A bench robot arm stands on a round pedestal, and this part joins the pedestal to the bench, which has M10 threads on a 150 mm square and two 6 mm locating pins at x = ±75, all measured from the pedestal's axis. The pedestal, Ø124, ends in a Ø99.9 spigot 1.8 mm long, with six M6 threads on a Ø110 circle round it, the first at x = 55, and one 6 mm dowel on the same circle, straight ahead at y = -55. The arm puts up to 137 N m of twist and about 100 N m of tilt into the joint, the base may be at most 200 mm wide, the room is dry, and 600 are needed a year.

The part is a flat plate between two bolt patterns, so it is milled from S235 plate and nickel-plated. At 175 mm square it leaves 12.5 mm from each M10 hole's centre to the edge, enough for a washer, and stays inside the 200 mm limit.

The M6 screws must come from below, where the bench lies, so their heads sink into counterbores 6.5 mm deep. With 11 mm of plate, 4.5 mm stays under each head. Tilt loads the worst of the six with 2 × 100 / (6 × 0.055) = 610 N, which is light for an M6.

A Ø100 recess, 2 mm deep, centres the spigot and leaves 0.2 mm under it, so the pedestal seats on its shoulder. A reamed hole on the Ø110 circle takes the dowel that sets the pedestal's direction. Another at x = 75, and a slot at x = -75, take the bench's pins and let the arm go back to the same place on the bench. H7 holes on h6 pins have at most 0.02 mm of play, and the spacing of holes and pins can easily differ by more, so with two round holes the foot could jam or not go on at all. The slot is 6 mm wide, also to H7, and 7 mm long, lengthwise along x, so the spacing may be out by 0.5 mm either way; the round hole sets the place and the slot the direction.

The part in FreeCAD (millimetres):

```python
"""Foot."""

import math
import FreeCAD as App
import Part
from FreeCAD import Vector

UP = Vector(0, 0, 1)
DOWN = Vector(0, 0, -1)
CLEAR = {3: 3.4, 4: 4.5, 5: 5.5, 6: 6.6, 8: 9, 10: 11}
LEAD_IN = 0.5


def circle_of(diameter, count, z, first=0.0):
    turns = [math.radians(first + 360 * k / count) for k in range(count)]
    return [Vector(diameter / 2 * math.cos(t), diameter / 2 * math.sin(t), z) for t in turns]


def corners(half_x, half_y, z):
    return [Vector(i * half_x, j * half_y, z) for i, j in ((1, 1), (-1, 1), (-1, -1), (1, -1))]


FOOT_SIDE, FOOT_T, FOOT_CORNER, FOOT_BOLTS = 175, 11, 5, 150  # four M10 on a square
FOOT_SPIGOT = 100
FOOT_RECESS = 2
FOOT_CIRCLE = 110
DOWEL_D = 6
FOOT_SLOT = DOWEL_D + 1  # for the bench's second pin: H7 across, free along x


def drill(part, places, way, d, depth, head=()):
    """Cuts like holes out of the part. head is a counterbore (diameter, depth)."""
    for at in places:
        part = part.cut(Part.makeCylinder(d / 2, depth, at, way))
        if head:
            part = part.cut(Part.makeCylinder(head[0] / 2, head[1], at, way))
    return part


def lead_in(depth):
    return min(LEAD_IN, 0.3 * depth)


def slot(x, length, width, depth):
    """A slot along x, centred on (x, 0), standing on z = 0."""
    r = width / 2
    half = length / 2 - r
    a, b = Vector(x - half, -r, 0), Vector(x + half, -r, 0)
    c, d = Vector(x + half, r, 0), Vector(x - half, r, 0)
    outline = Part.Wire([
        Part.LineSegment(a, b).toShape(),
        Part.Arc(b, Vector(x + half + r, 0, 0), c).toShape(),
        Part.LineSegment(c, d).toShape(),
        Part.Arc(d, Vector(x - half - r, 0, 0), a).toShape(),
    ])
    return Part.Face(outline).extrude(UP * depth)


foot = Part.makeBox(FOOT_SIDE, FOOT_SIDE, FOOT_T, Vector(-FOOT_SIDE / 2, -FOOT_SIDE / 2, 0))
foot = foot.makeFillet(FOOT_CORNER, [e for e in foot.Edges if e.BoundBox.ZLength > FOOT_T / 2])

# pedestal
foot = foot.cut(Part.makeCylinder(FOOT_SPIGOT / 2, FOOT_RECESS, Vector(0, 0, FOOT_T - FOOT_RECESS)))
edge = lead_in(FOOT_RECESS)
foot = foot.cut(Part.makeCone(FOOT_SPIGOT / 2, FOOT_SPIGOT / 2 + edge, edge, Vector(0, 0, FOOT_T - edge)))

# bench pin
foot = foot.cut(slot(-FOOT_BOLTS / 2, FOOT_SLOT, DOWEL_D, FOOT_T))

# table
foot = drill(foot, corners(FOOT_BOLTS / 2, FOOT_BOLTS / 2, FOOT_T), DOWN, CLEAR[10], FOOT_T)
# dowel
foot = drill(foot, circle_of(FOOT_BOLTS, 1, FOOT_T) + circle_of(FOOT_CIRCLE, 1, FOOT_T, -90), DOWN, DOWEL_D, FOOT_T)
# pedestal
foot = drill(foot, circle_of(FOOT_CIRCLE, 6, 0), UP, CLEAR[6], FOOT_T, head=(11, 6.5))

result = foot.removeSplitter()
Part.show(result)
```
